We need the thumb piece for a sliding latch on the front of a mains power module. The user pushes it 3.5 mm to the right with up to 12 N, often by feel, and a spring returns it.

It goes on a flat steel tongue that points out of the panel. The tongue's end is 4.5 mm wide, 0.76 mm thick and 2.7 mm long, with a 0.25 mm barb on each side. Behind the end is a 6.9 mm wide shoulder, about 2 mm in front of the panel.

Heights from the tongue's middle plane: the mains inlet's flange ends 5.5 mm below, and the module's top edge is 1.9 mm above. The piece may stand 13 mm out from the panel. It must resist flame, as everything on this front does. Yearly need: 20,000.

The inlet and the module's top edge leave 7.4 mm of height, most of it below the tongue. The knob is therefore 6.2 mm high and 9.4 mm wide, with its middle 1.7 mm below the tongue.

It is injection moulded in flame-retardant PC-ABS, a tough plastic that the steel barbs can bite into. A slot of 4.5 x 0.76 mm, 2.8 mm deep, takes the tongue's end. The barbs hold it without glue or a screw, and the shoulder takes the press-on force.

The face rises from 3.4 to 4.8 mm toward the right, so the thumb pushes against a slope. Three bowed and two straight ribs add grip and can be felt.

A pocket in the back, 6.8 x 1.8 mm, leaves walls of 1.3 mm beside and below it, which limits sink marks. The sides have 1° of draft, and the mould parts at the back.

The model, in CadQuery:

```python
"""Latch knob."""

import cadquery as cq

UP = (True, True, False)
THIN = 0.76
TIP_W = 4.5
TIP_L = 2.7
KNOB_W, KNOB_H, KNOB_D = 9.4, 6.2, (3.4, 4.8)
KNOB_DROP = 1.7  # the knob's middle lies this far under the tongue's

low, high = KNOB_D
outline = cq.Sketch().rect(KNOB_W, KNOB_H).vertices().fillet(0.9)
knob = cq.Workplane("XY").placeSketch(outline).extrude(high + 1, taper=1)

# the thumb's hollow rises toward the side that it is pushed to
hollow = (
    cq.Workplane("XZ")
    .moveTo(-KNOB_W / 2, low)
    .threePointArc((-2, low + 0.3), (1, high))
    .lineTo(KNOB_W, high)
    .lineTo(KNOB_W, 2 * high)
    .lineTo(-KNOB_W / 2, 2 * high)
    .close()
    .extrude(KNOB_H, both=True)
)
knob = knob.cut(hollow)

for x, top in ((-3.3, low + 0.6), (-1.7, low + 0.9), (-0.1, low + 1.5)):  # three bowed ribs
    rib = (
        cq.Workplane("XY", origin=(0, 0, low - 0.5))
        .moveTo(x + 0.4, -2.2)
        .threePointArc((x, 0), (x + 0.4, 2.2))
        .offset2D(0.7 / 2)
        .extrude(top - low + 0.5)
    )
    knob = knob.union(rib)

# two straight ones
knob = knob.union(
    cq.Workplane("XY", origin=(0, 0, high))
    .pushPoints([(1.6, 0), (3.3, 0)])
    .box(0.9, KNOB_H - 1, 0.4, centered=UP)
)

# grips the tongue
knob = knob.cut(
    cq.Workplane("XY", origin=(0, KNOB_DROP, 0)).box(TIP_W, THIN, TIP_L + 0.1, centered=UP)
)

# cored out
knob = knob.cut(
    cq.Workplane("XY", origin=(0, -0.9, 0)).box(KNOB_W - 2.6, 1.8, low - 1.2, centered=UP)
)

result = knob
```
